The job is to carry a 184 x 30 mm linear slide 25 mm above a gantry's 50 x 50 mm carriage plate, reaching out forward; the year's need is 5. From the plate's centre, forward being negative, the slide's base runs from +0.5 to -183.5 mm and has M3 threads 9 mm either side of its centreline at -11, -29.5 and -153.5 mm, and the tips of its guide's screws may stand out below at -11.5, -91.5 and -171.5 mm. Thread-forming screws of 3 mm come up through the plate at (21.2, -6), (6.5, -21.2) and their opposites; a cable arm is screwed to the rear face 4.5 mm up and a cable clip to one flank 16 mm up, and the overhanging weight, with a 100 g load fully out, bends the piece by about 0.6 N m at the plate's front edge.

A block and a long arm in one piece save a joint at the place that bends most. It is printed in PETG upside down on its top face, so the arm's layers run lengthwise and the slide's seat comes out flat.

The arm is 6.4 mm thick and as wide as the slide. At the screw row 29.5 mm out, the countersinks leave about 16.6 mm of width, so 0.55 N m gives 550 / (16.6 x 6.4² / 6) = 5 MPa, even if the slide's base gave no help.

The block is hollowed by a 37.3 mm bore, 21 mm deep. Its front half keeps a 4 mm roof, through which two screws pull the slide's rear end down against the overhang; the rear half is open.

Shallow bores clear the guide's screw tips, and pilot holes take the plate's screws, the cable arm and the clip. A notch runs up each flank.

The part in FreeCAD (millimetres):

```python
"""Riser. It stands on the carriage plate; the arm under the slide is part of it."""

import FreeCAD as App
import Part
from FreeCAD import Vector

INCH = 25.4
UP = Vector(0, 0, 1)
DOWN = Vector(0, 0, -1)
REAR = Vector(1, 0, 0)
FAR = Vector(0, 1, 0)
SIDES = (-1, 1)
CLEAR = {2.5: 2.9, 3: 3.4, 4: 4.5, 5: 5.5, 6: 6.6}
SUNK_HEAD = 2.24  # ISO 10642 head over thread diameter
PILOT = {2.2: 1.8, 2.9: 2.3, 3: 2.55, 3.5: 2.5}  # thread-forming screws
BAR = 20
SBR_LENGTH = 50
BEAM_HEIGHT = 2 * BAR
TRAVERSE_BEND = 18
TRAY = (3 / 4 * INCH, 3)
TRAY_POST = SBR_LENGTH / 2
CHAIN_ARM_SCREWS = [(-18, -12), (-11, -12)]
PLATE, PLATE_THICK, PLATE_CORNER, PLATE_GAP = 50, 6, 4, 1.5
NOTCH, NOTCH_ROUND = (6.6, 2.8, 2.3), 2
CHAIN_ARM_Z = TRAY_POST + TRAY[1] + 2 * TRAVERSE_BEND - BEAM_HEIGHT - PLATE_GAP
RISER, RISER_MOUTH, ARM = 25, 30, 6.4
RISER_ROOM = (37.3, 21)
RISER_SCREWS = [(21.2, -6), (-21.2, 6), (6.5, -21.2), (-6.5, 21.2)]
P_CLIP_AT = (-18, 16)
SLIDE_X = 0.5
BASE_LENGTH = 184
BASE_WIDTH = 30
BASE_SCREWS = [(x, s * 9) for x in (-154, -30) for s in SIDES]
HOLD_DOWNS = [(-11.5, y) for _, y in BASE_SCREWS[:2]]  # through the riser's roof; they carry the overhang
GUIDE_HOLES = (-12, -92, -172)


def bore(d, depth, origin, normal):
    """A hole that goes in against the normal of the face it starts from."""
    return Part.makeCylinder(d / 2, depth, origin, normal * -1)


def countersunk(d, depth, origin, normal):
    radius = SUNK_HEAD * d / 2
    head = Part.makeCone(radius, 0, radius, origin, normal * -1)
    return bore(CLEAR[d], depth, origin, normal).fuse(head)


def rounded_block(length, width, height, radius, y=0):
    """A block with round upright edges, centred on (0, y)."""
    block = Part.makeBox(length, width, height, Vector(-length / 2, y - width / 2, 0))
    return block.makeFillet(radius, [e for e in block.Edges if e.BoundBox.ZLength > height / 2])


riser = rounded_block(PLATE, PLATE, RISER, PLATE_CORNER)
arm = Part.makeBox(BASE_LENGTH, BASE_WIDTH, ARM,
                   Vector(SLIDE_X - BASE_LENGTH, -BASE_WIDTH / 2, RISER - ARM))
riser = riser.fuse(arm).removeSplitter()

# The round-backed notches in the middle of both flanks
for s in SIDES:
    riser = riser.cut(rounded_block(NOTCH[0], 2 * NOTCH[1], RISER, NOTCH_ROUND, s * PLATE / 2))

riser = riser.cut(bore(*RISER_ROOM, Vector(0, 0, 0), DOWN))

# Under the slide the mouth is roofed over
mouth = Part.makeCylinder(RISER_MOUTH / 2, RISER, Vector(0, 0, 0), UP, 180)
mouth.rotate(Vector(0, 0, 0), UP, -90)
riser = riser.cut(mouth)

holes = [countersunk(3, RISER - RISER_ROOM[1], Vector(SLIDE_X + x, y, RISER_ROOM[1]), DOWN)
         for x, y in HOLD_DOWNS]
holes += [bore(PILOT[3], 12, Vector(x, y, 0), DOWN) for x, y in RISER_SCREWS]
holes += [countersunk(3, ARM, Vector(SLIDE_X + x, y, RISER - ARM), DOWN) for x, y in BASE_SCREWS]
holes += [bore(CLEAR[4], 1.2, Vector(SLIDE_X + x, 0, RISER), UP)
          for x in GUIDE_HOLES]  # room for the tips of the guide's screws
holes.append(bore(PILOT[2.9], 8.5, Vector(P_CLIP_AT[0], PLATE / 2, P_CLIP_AT[1]), FAR))
holes += [bore(PILOT[2.9], 8.5, Vector(PLATE / 2, y, CHAIN_ARM_Z - PLATE_THICK + z), REAR)
          for y, z in CHAIN_ARM_SCREWS]
for hole in holes:
    riser = riser.cut(hole)

result = riser.removeSplitter()
Part.show(result)
```
